Design the piece that joins a robot's wheel to its driven axle, 480 a year, for outdoor use with mud and hosing. Taking the axle's end face as zero and outward as positive, the axle's head is 35 mm across with seven blind M4 threads, 6.7 mm deep, on a 24 mm circle; the bearing housing ends at -3. The wheel's rim has a 52 mm bore and a 6 mm web lying from +6 to +12, with three 6.6 mm holes on a 74 mm circle. The joint passes 30 N m at peak, while the tyre, 125 mm in radius, brings 246 N of weight and 139 N of side force.

Both neighbours must run true to one axis, so this is a turned part with its holes milled afterwards. A collar 2 mm long reaches over the axle's head with a 35.02 mm bore and stays 1 mm clear of the housing. On the other side, a 51.92 mm boss centres the rim.

The flange is 90 mm across and 6 mm thick, which sets the rim's web at +6. The rim's three M6 screws thread straight into it. Six millimetres is one diameter of thread, enough in C45 but short in aluminium. C45 rusts, so the hub is painted; its bore, the boss's flank, clamped faces, screw seats and threads are masked, since paint there would spoil the fits and let the screws slacken. Bore and flank get a thin film of grease instead, the clamped faces stay dry for their friction, and wax fills the M4 screws' sinks once they are tight.

The M4 screws pass the torque by friction: 30 N m at 12 mm radius is 2.5 kN. Seven screws at about 4 kN each and friction 0.15 hold 4.2 kN. Their heads sink 4.5 mm into the boss, so nothing stands out, and M4 × 16 screws reach 5.5 mm into the axle without touching bottom.

The part in OpenSCAD (millimetres):

```openscad
// Hub; z runs outward, and the axle's end face, the brief's zero, lies at z = 305.

$fn = 180;

CLEAR_4 = 4.5;

HUB_FACE = 311;
WEB_TOP = 317;
HUB_TOP = 320;
HUB_D = 90;
HUB_BOSS_D = 52;
AXLE_END = 305;
AXLE_HEAD_D = 35;
HUB_SEATS = ring(7, 24, 315.5, -90);
RIM_SEATS = ring(3, 74, WEB_TOP, -90);

// Points spaced evenly round the z axis.
function ring(count, circle, z, first = 0) =
    [for (k = [0 : count - 1])
        let (t = first + k * 360 / count)
        [circle / 2 * cos(t), circle / 2 * sin(t), z]];

function xy(p) = [p[0], p[1]];

function toward(a, b, distance) = a + distance * (b - a) / norm(b - a);

// Points (r, z) or (r, z, chamfer) as plain points.
function chamfered(profile) =
    let (n = len(profile))
    [for (i = [0 : n - 1])
        let (point = profile[i],
             here = xy(point),
             before = xy(profile[(i + n - 1) % n]),
             after = xy(profile[(i + 1) % n]))
        each len(point) == 3
            ? [toward(here, before, point[2]), toward(here, after, point[2])]
            : [here]];

module turned(profile) {
    rotate_extrude()
        polygon(chamfered(profile));
}

// Cylinders that begin start below each seat and run on into the work.
module holes(places, diameter, depth, start = 0) {
    for (p = places)
        translate(p - [0, 0, start + depth])
            cylinder(d = diameter, h = depth);
}

eps = 0.01;
HUB_SINK_D = 7.6;
HUB = [
    [0, AXLE_END],
    [AXLE_HEAD_D / 2 + 0.01, AXLE_END],
    [AXLE_HEAD_D / 2 + 0.01, AXLE_END - 2, 0.3],
    [22, AXLE_END - 2, 0.3],
    [22, AXLE_END],
    [HUB_D / 2, AXLE_END, 0.5],
    [HUB_D / 2, HUB_FACE, 0.5],
    [HUB_BOSS_D / 2 - 0.04, HUB_FACE],
    [HUB_BOSS_D / 2 - 0.04, HUB_TOP, 1],
    [0, HUB_TOP]
];

difference() {
    turned(HUB);
    holes(HUB_SEATS, CLEAR_4, HUB_TOP - AXLE_END, -eps);
    holes(HUB_SEATS, HUB_SINK_D, 10, -10);
    holes(RIM_SEATS, 6, 20);
}
```
